We need the rim that joins a 66 mm rubber tyre to the drive shaft of a small indoor robot car, 40,000 a year, pushed on by hand and removable. With the tyre's middle as zero and outward positive, the moulded shaft is 5.4 mm across with flats 3.7 mm apart from a shoulder at -17 mm to its tip at -8.5 mm; the tyre's beads seat on a 47.5 mm diameter and press outward against flanges at ±10.2 mm, and fixed bolt heads reach -13.35 mm at radii up to 25.3 mm. The wheel must carry 37 N upward at the tyre's middle and a drive torque of 0.055 N m.

The bolt heads limit the inner flange. I end it at -11.7 mm, 1.65 mm clear, and mirror it outside for a 23.4 mm wide rim.

It is injection moulded in ABS. The bed between the flanges is an undercut, so two slides form it. The barrel thins from 1.5 mm at the spokes to 1.2 mm at its inner end.

Five tapering spokes, 2 mm thick, sit near the outer face, each with a 1.3 mm rib behind it. From them a 9 mm hub reaches back to the shaft's shoulder. Just beyond the shaft's tip the hub bends with 37 × 8.5 = 315 N mm, about 5 MPa.

The socket is 8.8 mm deep. Its flats carry the torque, and four crush ribs biting 0.1 mm take up scatter. A tapered mouth 4.5 mm long guides the shaft in before the ribs grip.

CAD program (FreeCAD, mm):

```python
"""Rim."""

import math

import FreeCAD as App
import Part
from FreeCAD import Vector

TRACK = 130
GEARBOX_X = 37.5
STUB_D = 5.4
STUB_FLATS = 3.7
STUB_OUT = 19
SOCKET_PRESS, RIB_R, RIB_BITE = 0.02, 0.35, 0.1  # sockets for the TT shaft, with their crush ribs
RIM_R, BARREL_R, BORE_R, RIM_HALF, FLANGE_T = 25.4, 23.75, 22.25, 11.7, 1.5  # the flange runs 1.65 clear of the motor bolts
BEAD_Z = RIM_HALF - FLANGE_T
HUB_D, HUB_END, SPOKES, SPOKE_Z, SPOKE_T = 9, -17, 5, 8.4, 2
DISH_R, DISH_DEPTH = 7.5, 2.5
Z_AXIS = Vector(0, 0, 1)


def revolved(points):
    """Turn an (r, z) outline about the Z axis."""
    outline = [Vector(r, 0, z) for r, z in points]
    face = Part.Face(Part.makePolygon(outline + outline[:1]))
    return face.revolve(Vector(0, 0, 0), Z_AXIS, 360)


def tapered(x1, y1, x2, y2, z, height, taper):
    """A bar along X with half widths y1 at x1 and y2 at x2. Its four sides lean in by the taper, in degrees, from z on."""
    slope = (y2 - y1) / (x2 - x1)
    wires = []
    for inset, level in ((0, z), (abs(height) * math.tan(math.radians(taper)), z + height)):
        a, b = x1 + inset, x2 - inset
        half_a = y1 + inset * (slope - math.hypot(1, slope))
        half_b = y2 - inset * (slope + math.hypot(1, slope))
        corners = [Vector(a, -half_a, level), Vector(b, -half_b, level), Vector(b, half_b, level), Vector(a, half_a, level)]
        wires.append(Part.makePolygon(corners + corners[:1]))
    return Part.makeLoft(wires, True, True)


def polar(shape):
    """One copy of the shape for each spoke."""
    return [shape.rotated(Vector(0, 0, 0), Z_AXIS, i * 360 / SPOKES) for i in range(SPOKES)]


def stub_socket(z, depth):
    """For the 5.4 x 3.7 TT shaft. The flats carry the torque. The arcs grip lightly, and two pointed crush ribs on each flat take up the mouldings' scatter."""
    flats = STUB_FLATS + RIB_BITE
    section = Part.makeCylinder((STUB_D - SOCKET_PRESS) / 2, depth, Vector(0, 0, z))
    section = section.common(Part.makeBox(STUB_D + 1, flats, depth, Vector(-(STUB_D + 1) / 2, -flats / 2, z)))
    ribs = []
    for x in (-1, 1):
        for side in (-1, 1):
            y = side * (STUB_FLATS / 2 + RIB_R - RIB_BITE)
            corners = [Vector(x + RIB_R, y, z), Vector(x, y + RIB_R, z), Vector(x - RIB_R, y, z), Vector(x, y - RIB_R, z)]
            ribs.append(Part.Face(Part.makePolygon(corners + corners[:1])).extrude(Vector(0, 0, depth)))
    return section.cut(ribs)


socket = STUB_OUT - (TRACK / 2 - GEARBOX_X) + 0.3
face, dish = SPOKE_Z + SPOKE_T, SPOKE_Z + SPOKE_T - DISH_DEPTH

# barrel and flanges
low = [(BORE_R + 0.3, -RIM_HALF), (RIM_R, -RIM_HALF), (RIM_R, -BEAD_Z - 0.4), (BARREL_R, -BEAD_Z)]
barrel = revolved(low + [(r, -z) for r, z in low[:0:-1]] + [(BORE_R + 0.5, RIM_HALF), (BORE_R, face), (BORE_R, SPOKE_Z)])

# five-pointed star
spokes = polar(tapered(0, 7.6, BORE_R + 1, 2.9, SPOKE_Z, SPOKE_T, 8))
star = spokes[0].multiFuse(spokes[1:]).removeSplitter()
star = star.cut(Part.makeCone(DISH_R, DISH_R + SPOKE_T * math.tan(math.radians(8)), SPOKE_T, Vector(0, 0, SPOKE_Z)))

# a rib behind each spoke
ribs = polar(tapered(DISH_R + 0.5, 1.3 / 2, BORE_R + 0.8, 1.3 / 2, SPOKE_Z, -4.2, 1))

# dish, cap and hub
hub = revolved([(0, HUB_END), (HUB_D / 2 - 0.1, HUB_END), (HUB_D / 2 + 0.15, dish - 1.8), (DISH_R + 1.2, dish - 1.8), (DISH_R + 1.5, face), (DISH_R, face),
                (DISH_R - 0.5, dish), (4.2, dish), (3.8, face - 0.5), (0, face - 0.5)])

rim = barrel.multiFuse([star, hub] + ribs).removeSplitter()

# socket for the TT shaft
rim = rim.cut(stub_socket(HUB_END, socket - HUB_END))

# lead-in, up to the ribs' crests
lead_r = (STUB_D + 0.5) / 2
lead_flat = (STUB_FLATS + 0.5) / 2
lead_in = Part.makeCone(lead_r, lead_r - 4.5 * math.tan(math.radians(4.5)), 4.5, Vector(0, 0, HUB_END))
lead_in = lead_in.common(tapered(-STUB_D, lead_flat, STUB_D, lead_flat, HUB_END, 4.5, 4.5))
rim = rim.cut(lead_in)

rim = rim.cut(Part.makeCone(1.75, 1.55, dish - socket, Vector(0, 0, socket)))
rim = rim.cut(polar(Part.makeCone(0.6, 0.9, 0.5, Vector(14, 0, face - 0.5))))

result = rim.removeSplitter()
Part.show(result)
```
